The exoskeleton's ankles have no motor, so a spring must keep the toes from dragging. This is the left one, 60 a year.

Datum: the ankle axis, and the outer face of the shank bar.
- With the foot level it must give at least 3.5 N m toes-up; at 25 degrees toes down, 12 N m at most. Toes rise up to 15 degrees.
- It sits round a fixed hub, 26 mm across and 16 mm high. A bush's flange of the same width adds 1 mm on top.
- The foot's peg is 10 mm thick, 27 mm from the axis, directly behind it when the foot is level, and 5 mm high. It rises as the toes go down.
- The shank's peg is 8 mm thick, 25 mm straight below the axis, and 20 mm high.
- The cap has 34 mm inside radius up to 9 mm height, and narrows to 30 mm at 19.5 mm. It has a ring at 19.5 mm height, and 9.4 mm posts at 27 mm radius, 35 degrees either side of straight down.
- Draw it as fitted, toes 6 degrees up.

A torsion spring fits the round space and pushes straight on the two pegs. It is coiled from 4.5 mm spring wire at 33 mm mean diameter, with just over three turns. The rate is E d⁴ / (64 D n), about 0.22 N m a degree. Wound 19 degrees ahead, it gives 4.2 N m with the foot level and 9.7 N m at 25 degrees down. That is about 1,080 MPa in bending, where such wire breaks near 1,700.

The drawing shows it fitted, with 13 of those 19 degrees already wound in. It must be coiled with 1,087 degrees of turn between its legs, not the 1,100 drawn; coiled as drawn, it would give only 1.3 N m with the foot level.

It is wound so that lowering toes tighten it. The coil then shrinks, so its 28.5 mm inside leaves 2.5 mm of play on the hub; the pegs push it against one side.

The 4.7 mm pitch keeps neighbouring turns 0.2 mm apart. It also sets the two ends at different heights: the lower leg meets the short peg, and the upper one the tall peg, just under the cap's ring. Both legs are straight, 17 mm long, and run on past their pegs without reaching the posts.

CAD program (CadQuery, mm):

```python
"""Ankle spring left. Lifts the toes with 4.2 N m when the foot is level; it winds tighter as they go down, by 0.22 N m a degree.

The origin is on the coil's own axis, 12 mm inward of the shank bar's outer face; x runs to the rear, y toward the knee, z outward.
Fitted, the coil's axis sits 1.25 mm off the ankle axis, up and forward."""

import math
import cadquery as cq

LEFT, RIGHT = 1, -1
POSE = {LEFT: (7, 17, 6), RIGHT: (20, 48, 13)}  # hip flexion, knee flexion, toes up


def polar(r, angle):
    return r * math.cos(math.radians(angle)), r * math.sin(math.radians(angle))


BUSH_FLANGE = (26, 1)
PEG_R = 27
STOP_PEG_D = 10
SPRING_PEG_R, SPRING_PEG_D = 25, 8  # below the axle
SPRING_WIRE = 4.5
SPRING_R = 16.5
SPRING_PITCH = 4.7
SPRING_LEG = 17
SPRING_Z = 14.5
SPRING_PLAY = SPRING_R - (SPRING_WIRE + BUSH_FLANGE[0]) / 2  # the pegs push the coil so far aside, onto the hub


def wound_to(side):
    """Where the ankle spring's wire enters its coil from the stop peg and leaves it for the fixed one, in degrees from the rear toward the knee."""
    moving, fixed = (math.degrees(math.acos((SPRING_R - SPRING_PLAY + SPRING_WIRE / 2 + d / 2) / r)) for d, r in ((STOP_PEG_D, PEG_R), (SPRING_PEG_D, SPRING_PEG_R)))
    return -POSE[side][2] - moving, -3 * 360 - 90 + fixed


def wire_section(side, angle, z):
    """The wire's round section where the coil stands at this angle, facing along the wire."""
    plane = cq.Plane(
        origin=(*polar(SPRING_R, side * angle), z),
        xDir=(0, 0, 1),
        normal=(*polar(1, side * (angle - 90)), 0),
    )
    return cq.Workplane(plane).circle(SPRING_WIRE / 2)


side = LEFT

first, last = wound_to(side)
rise = SPRING_PITCH * (first - last) / 360
path = cq.Wire.makeHelix(
    SPRING_PITCH, rise, SPRING_R, cq.Vector(0, 0, SPRING_Z), lefthand=side == LEFT
).rotate(cq.Vector(0, 0, 0), cq.Vector(0, 0, 1), side * first)

coil = wire_section(side, first, SPRING_Z).sweep(path, isFrenet=True)
moving = wire_section(side, first, SPRING_Z).extrude(-SPRING_LEG)
fixed = wire_section(side, last, SPRING_Z + rise).extrude(SPRING_LEG)

result = coil.union(moving).union(fixed)
```
